At the front of a paint robot's forearm a bearing housing carries the rolling wrist, 200 a year. Measure z forward from the forearm flange, which is 146 mm square with four clearance holes for M10 on a 122 mm square and a 90 mm spigot reaching to z = 6. That spigot clamps the outer ring of a 60 × 90 × 13 crossed roller bearing against shims of about 0.5 mm; a 70 × 90 × 10 shaft seal must keep paint out further forward, and the wrist's turning flange starts at z = 59, with the heads of six M5 screws standing out of it towards the housing, to z = 54. The bearing carries 250 N and about 55 N m, needs grease from outside, and a 6 mm pin has to reach the shaft at z = 31 to set its zero.

The loads are small for a part of this size, so accuracy decides the shape. A square block of 6061, milled from plate in three set-ups (rear, front and side), matches the flange's 146 mm outline and is 52 mm long. It ends 7 mm short of the turning flange, and 2 mm short of the screw heads on it.

From the rear a 90 mm seat runs 19.5 mm deep: 6 for the spigot, 13 for the bearing and 0.5 for the shims, which are picked so that the spigot pinches the ring. An 82 mm bore behind it leaves a shoulder 4 mm wide. From the front a second 90 mm seat, 10 mm deep, takes the seal.

Four M10 threads, 23 mm deep, sit in the corners, where the round bore leaves the most metal.

One side hole does two jobs. It is reamed to 6 mm for the zero pin, and its mouth is tapped M10 × 1 for a grease nipple, which stays in until the zero has to be set. It opens between bearing and seal.

The part in CadQuery (millimetres):

```python
"""Wrist block. Here z runs backward from the wrist's centre: the forearm flange's face lies on z = 152, and the brief's z is 152 minus this one."""

import cadquery as cq

LEAD_IN = 0.5
SHIM = 0.5
PITCH = {3: 0.5, 4: 0.7, 5: 0.8, 6: 1, 8: 1.25, 10: 1.5, 12: 1.75, 16: 2}
GREASE_THREAD = (10, 1)
FLANGE_SIDE = 146
FLANGE_SCREWS = 122
FLANGE_SPIGOT = (6, 10)
BLOCK_FRONT, BLOCK_REAR = 100, 152
WRIST_BEARING = (60, 90, 13)
WRIST_SEAL = (70, 90, 10)
ROLL_PIN = (6, 121)


def drill(body, plane, d, depth):
    """Cuts a flat-ended hole against the plane's normal at each of the plane's points."""
    return body.cut(plane.circle(d / 2).extrude(-depth))


def tapped(body, plane, d, pitch, depth):
    """A blind thread at its full diameter, with the drill that goes ahead of the tap."""
    body = drill(body, plane, d, depth)
    return drill(body, plane, d - pitch, depth + 3 * pitch)


SHOULDER_BORE = 82
BLOCK_HOLES = cq.Workplane("XY", origin=(0, 0, BLOCK_REAR)).rarray(FLANGE_SCREWS, FLANGE_SCREWS, 2, 2)
BLOCK_NIPPLE = cq.Workplane("YZ", origin=(FLANGE_SIDE / 2, 0, ROLL_PIN[1]))  # it greases the roll's bearing; with the nipple out, the roll's zero pin goes in here
ROLL_BEARING_Z = BLOCK_REAR - FLANGE_SPIGOT[0] - WRIST_BEARING[2]

block = (
    cq.Workplane("XY", origin=(0, 0, BLOCK_FRONT))
    .box(FLANGE_SIDE, FLANGE_SIDE, BLOCK_REAR - BLOCK_FRONT, centered=(True, True, False))
    .edges("|Z")
    .fillet(12)
)
block = block.cut(
    cq.Workplane("XY", origin=(0, 0, BLOCK_FRONT)).circle(SHOULDER_BORE / 2).extrude(BLOCK_REAR - BLOCK_FRONT)
)

# machined bores with a lead-in at their mouths
block = block.cut(
    cq.Workplane("XY", origin=(0, 0, BLOCK_REAR))
    .circle(WRIST_BEARING[1] / 2)
    .extrude(ROLL_BEARING_Z - SHIM - BLOCK_REAR)
)
block = block.cut(
    cq.Workplane("XY", origin=(0, 0, BLOCK_FRONT)).circle(WRIST_SEAL[1] / 2).extrude(WRIST_SEAL[2])
)
block = block.faces("<Z or >Z").edges(cq.selectors.RadiusNthSelector(-1)).chamfer(LEAD_IN)

block = tapped(block, BLOCK_HOLES, 10, PITCH[10], 23)
block = drill(block, BLOCK_NIPPLE, ROLL_PIN[0], (FLANGE_SIDE - SHOULDER_BORE) / 2 + 1)
block = tapped(block, BLOCK_NIPPLE, *GREASE_THREAD, 8)

result = block
```
